A delivery robot's cargo frame stands on four uprights, and under each one the thin top of the chassis needs support from below. Measured from the inside corner of floor and side wall, the top sheet's underside is 121 mm up, and the 20 mm square upright above it covers 41 to 61 mm in from the wall. A foot screw rises on the upright's axis through a 12 mm hole in the sheet, and must stay accessible. Floor and top are 1.5 mm aluminium, the wall 3 mm. When the loaded robot drops off a 100 mm kerb, about 500 N comes down through the upright. The yearly need is 400.

I use a flat gusset, laser-cut from 2 mm 5052 and welded to wall, floor and top sheet before the chassis is coated. It needs no bend, because the wall and floor already hold it upright.

Its top edge reaches 61 mm in, to the upright's inner face, so the whole width is backed. From an 8 mm deep tip it slopes down to a foot that ends 22 mm from the wall, which keeps the floor free. The two corners at the wall are cut off by 4 mm, so the plate seats on the faces and not in the corners.

Along the robot it stands under the upright's outer face, 8 to 10 mm from the axis. That clears the screw's hole by 2 mm. Even with the foot ignored, 500 N at 51 mm on the 113 mm long wall joint gives 500 x 51 / (2 x 113² / 6) = 6 MPa.

CAD program (build123d, mm):

```python
"""Upright knee. Stands on the floor, and carries the top sheet under an upright's outer face, clear of its foot screw.
x runs from the robot's middle out to the wall, and y up from the ground; the inside corner of floor and wall lies at x = 229, y = 89.5."""

from build123d import *

SHEET = 2
TUB_T = 1.5
FLOOR_Z, TOP_Z, HALF_WIDTH = 88, 212, 229
INSIDE_Z = FLOOR_Z + TUB_T
KNEE_FOOT = 22
KNEE_RELIEF = 4
POST = 20
POST_Y = 178
POST_IN_Y = POST_Y - POST / 2
foot = INSIDE_Z
tip = POST_IN_Y

top, cut = TOP_Z - TUB_T, KNEE_RELIEF
with BuildPart() as knee:
    with BuildSketch():
        Polygon((HALF_WIDTH - KNEE_FOOT, foot), (HALF_WIDTH - cut, foot), (HALF_WIDTH, foot + cut), (HALF_WIDTH, top - cut), (HALF_WIDTH - cut, top), (tip, top), (tip, top - 2 * cut), align=None)
    extrude(amount=SHEET)

result = knee.part
```
